A plastic hand knob on a centrifuge shaft needs a core that can be clamped and taken off again for service. The shaft end is 3.98 mm in diameter and stands from 1 to 13 mm above the knob's foot; an M3 set screw, 4 mm long, enters radially at 7 mm. The core passes up to 90 N mm from the knob to the shaft, spins at 2,500 rpm, and must lie inside the plastic, within 11 mm diameter and 15 mm above the foot; 3,000 a year.

The set screw decides this part. 90 N mm at the shaft's 2 mm radius is 45 N at its surface, and a thread in plastic would creep under the clamping force that needs. Free-cutting brass holds the thread and turns quickly from bar.

At 10 mm outside and 4 mm bore the wall is 3 mm, which gives the M3 thread six turns. The bore is reamed, so the knob runs true on the shaft end with about 0.02 mm of play. The bush is 12 mm long and starts 2 mm above the foot, so 11 mm of the shaft is held, with the screw near the middle.

The outside is knurled so that the plastic moulded round it cannot slip. The upper edge has a 0.5 mm chamfer, which spares the plastic a sharp corner.

The model, in CadQuery:

```python
"""Knob insert. Its outside is knurled; the knurl is not drawn."""

import cadquery as cq

SPIGOT_D = 4
INSERT_D = 10
INSERT_Z = 2
INSERT_H = 12
KNOB_SCREW_Z = 7


body = (
    cq.Workplane("XY", origin=(0, 0, INSERT_Z))
    .circle(INSERT_D / 2)
    .extrude(INSERT_H)
    .faces(">Z")
    .edges()
    .chamfer(0.5)
    .faces(">Z")
    .workplane()
    .hole(SPIGOT_D)
)
screw = (  # M3
    cq.Workplane("XZ", origin=(0, 0, KNOB_SCREW_Z)).circle(1.5).extrude(INSERT_D)
)

result = body.cut(screw)
```
